A 240 g battery hangs under a racing quadcopter, drawn up against the bottom plate by a 15 mm strap. Design what lies between them: it must stop the battery sliding and keep it off the screw heads.

Positions are from the plate's middle, x forward. The plate is flat and about 59 x 35 mm. Heads 6.7 mm across stand 0.5 mm proud of it at (±14, 0), (±24, 0) and (±24, ±11), and a key must reach them with the pad in place. The same goes for four board screws, through 6.5 mm holes in the plate at (±10, ±10).

The strap pulls with up to 30 N. The underside meets wet grass and grit. One goes on each frame, 400 a year.

Grip and cushioning in the wet suit EPDM rubber. A flat shape of one thickness can be die cut from adhesive-backed strip, so it needs no fasteners.

The pad is 3 mm thick. The screw heads stand 0.5 mm proud, which leaves 2.5 mm for the rubber to compress before the battery touches steel.

The outline goes round the heads rather than over them. A notch 7.4 mm wide at each end clears the four heads on the centre line, and the sloping ends pass 1.5 mm inside the corner screws. Four 6.5 mm holes match those in the plate, so the board screws can be reached without peeling the pad off. What remains is about 42 x 35 mm, with the full width of the plate's middle under the strap.

The part in OpenSCAD (millimetres):

```openscad
// Battery pad.

$fn = 180;

PAD_T = 3;
STACK_PITCH = 20; // flight stack standard 20 x 20, M3
SIDE_LOBE = [[0, 16.2, 30], [12, 18, 7]];
ACCESS_D = 6.5; // passes the heads of the stack screws
// clears the screw heads
PAD_NOTCH_X = 10.2;
PAD_NOTCH_Y = 3.7;
PAD_END_X = 22.5;
PAD_OUTLINE = concat(
    [[PAD_NOTCH_X, PAD_NOTCH_Y, 3], [PAD_END_X, PAD_NOTCH_Y, 2], [16.2, 15, 8]],
    reversed(SIDE_LOBE)
);
STACK = [for (x = [1, -1], y = [1, -1]) [x, y] * STACK_PITCH / 2];
eps = 0.01;

function reversed(list) = [for (i = [len(list) - 1 : -1 : 0]) list[i]];
function xy(c) = [c[0], c[1]];
function unit(v) = v / norm(v);

// Points of the arc that rounds corner p, between its neighbours.
function corner_arc(before, p, after, r) =
    let (
        a = unit(before - p),
        b = unit(after - p),
        half = acos(a * b) / 2,
        centre = p + unit(a + b) * r / sin(half),
        from = p + a * r / tan(half) - centre,
        start = atan2(from[1], from[0]),
        turn = (a[1] * b[0] - a[0] * b[1] > 0 ? 1 : -1) * (180 - 2 * half),
        steps = ceil($fn * abs(turn) / 360)
    )
    [for (i = [0 : steps])
        let (t = start + turn * i / steps)
        centre + r * [cos(t), sin(t)]];

// The face inside a ring of corners [x, y, radius].
module rounded(corners) {
    n = len(corners);
    polygon([
        for (i = [0 : n - 1])
            each corner_arc(
                xy(corners[(i + n - 1) % n]),
                xy(corners[i]),
                xy(corners[(i + 1) % n]),
                corners[i][2]
            )
    ]);
}

// Corners mirrored about the x axis.
function both_sides(half) =
    concat(half, [for (c = reversed(half)) if (c[1] != 0) [c[0], -c[1], c[2]]]);

// Corners mirrored about the y axis.
function both_ends(half) =
    concat(half, [for (c = reversed(half)) if (c[0] != 0) [-c[0], c[1], c[2]]]);

module pad() {
    difference() {
        linear_extrude(PAD_T)
            rounded(both_sides(both_ends(PAD_OUTLINE)));
        for (p = STACK)
            translate([p[0], p[1], -eps])
                cylinder(d = ACCESS_D, h = PAD_T + 2 * eps);
    }
}

pad();
```
